A low driverless cart has an upright cross wall at each end of its central tub; 400 walls a year. It joins tub, castor deck and lifting points in one rigid frame. Sizes are from the centreline (y) and the floor (z).

- Tub: 4 mm side walls centred on y ±150, each with a tab 30 mm high at z 80; floor underside at z 18, top flanges at z 245 out to y ±194.
- Castor deck: 10 mm thick, underside at z 113, tabs 30 mm wide at y ±90. It brings up to 1,100 N up, 80 mm from the wall.
- Lifting bosses: 20 mm round, 18 mm long, axis at z 40.5, outer ends at y ±245; 370 N each.
- Bumper bar: 8 mm thick, welded to the wall's outer face at z 22 to 30, with its ends at y ±241 and two struts at y ±90. It leads a push on the bumper into the wall.
- Rear wall only: four wheel-pivot blocks, M6 screws at y ±136 and ±199.2, z 53 and 75, which must shift slightly to line up; 250 N fore and aft per wheel.
- Leads pass through at z 142 to 227, and at the rear also a 260 mm wide cable shelf at z 200 to 211. Rubber edging, 1 mm thick, keeps them off the cut edge.
- Skirt inside at y ±248; rail inside at y ±245.3 above z 98.

Everything that meets this wall is welded or screwed flat to it, so it is one laser-cut plate of S235, 6 mm thick. One outline serves both ends; the front wall simply leaves the pivot holes empty.

Slots with 0.25 mm play take the tabs of tub and deck, so the frame locates itself for welding. The deck rests on shoulders at z 113 while it is welded. Its load comes upwards, so tabs and welds carry it.

The feet reach y ±245, 3 mm inside the skirt, with notches 18 mm deep for the bosses. Above them the plate narrows to ±236.3, which leaves 9 mm to the rail. The pivot screws get 7 mm holes, so each block can move 0.5 mm before it is tightened.

The window is 272 x 94 mm with 15 mm corners. Inside its edging it is 270 x 92 mm, from z 140 to 232, which clears the leads by 2 mm below and 5 mm above, and the shelf by 5 mm at each side. It leaves a 12 mm band along the top.

The model, in CadQuery:

```python
"""Bulkhead. A castor deck lies on its shoulders, and the lifting bosses in its feet."""

import cadquery as cq

HALF_W = 234
SKIRT_OUT = 18
SKIRT_T = 4
RIB_T = 2.5
BOND = 0.2
BACK_OUT = SKIRT_OUT - SKIRT_T - BOND
INNER_OUT = BACK_OUT - RIB_T
NOTCH_W = 21
NOTCH_Z = 51
BULKHEAD_T, BULKHEAD_Y, BULKHEAD_FOOT, BULKHEAD_WINDOW = 6, 200, (245, 60), (272, 139, 233, 15)
TUB_T = 4
TUB_Y = 152
TUB_Z = 18
TUB_TOP = 245
CASTOR_DECK_Z = 113
CASTOR_DECK_T = 10
SHELF_Z, DECK_OUT = CASTOR_DECK_Z + CASTOR_DECK_T, INNER_OUT - 9
TAB_W, TAB_PLAY, TUB_TAB_Z, DECK_TAB_Y = 30, 0.25, 80, 90  # tabs in the bulkheads' slots locate tub and decks for welding
BOSS_D = 20
BOSS_L = 18
BOSS_Z = NOTCH_Z - NOTCH_W / 2
WHEEL_D = 160
AXLE_Z = WHEEL_D / 2
ROCKER_Y = 190
END_PLAY = 0.2
BUSH_L = 17
BUSH_FLANGE = (24, 1)
LUG_T = BUSH_L - BUSH_FLANGE[1]
LUG_SCREW_Z = (53, 75)
LUG_FACES = (TUB_Y - 2 * TUB_T, ROCKER_Y + END_PLAY + BUSH_FLANGE[1])  # where the pivot blocks inside and outside the tub face the arm that carries the wheel
LUG_YS = (LUG_FACES[0] - LUG_T / 2, LUG_FACES[1] + LUG_T / 2)
SIDES = (-1, 1)


def window(plane, width, low, high, radius, along=0):
    """A rounded rectangle on an upright plane, cut through the bulkhead's thickness."""
    return (
        cq.Workplane(plane)
        .center(along, (low + high) / 2)
        .rect(width, high - low)
        .extrude(BULKHEAD_T)
        .edges("|X")
        .fillet(radius)
    )


(foot, knee), shoulder = BULKHEAD_FOOT, HALF_W + DECK_OUT
half = [(foot, TUB_Z), (foot, knee), (shoulder, AXLE_Z), (shoulder, CASTOR_DECK_Z), (BULKHEAD_Y, CASTOR_DECK_Z), (BULKHEAD_Y, TUB_TOP)]
plate = (
    cq.Workplane("YZ")
    .polyline(half + [(-y, z) for y, z in half[::-1]])
    .close()
    .extrude(BULKHEAD_T)
    .edges("|X and >Z")
    .fillet(4)
)
for y, z, width, high in ((TUB_Y - TUB_T / 2, TUB_TAB_Z, TUB_T, TAB_W), (DECK_TAB_Y, SHELF_Z - CASTOR_DECK_T / 2, TAB_W, CASTOR_DECK_T)):
    slots = cq.Workplane("YZ").pushPoints([(-y, z), (y, z)]).rect(width + TAB_PLAY, high + TAB_PLAY).extrude(BULKHEAD_T)
    plate = plate.cut(slots)

bosses = cq.Workplane("YZ").pushPoints([(-foot, BOSS_Z), (foot, BOSS_Z)]).rect(2 * BOSS_L, BOSS_D + TAB_PLAY).extrude(BULKHEAD_T)
screws = (
    cq.Workplane("YZ")
    .pushPoints([(s * y, z) for s in SIDES for y in LUG_YS for z in LUG_SCREW_Z])
    .circle(7 / 2)  # the pivot brackets find their place on the pin before they are tightened
    .extrude(BULKHEAD_T)
)

result = plate.cut(bosses).cut(screws).cut(window("YZ", *BULKHEAD_WINDOW))
```
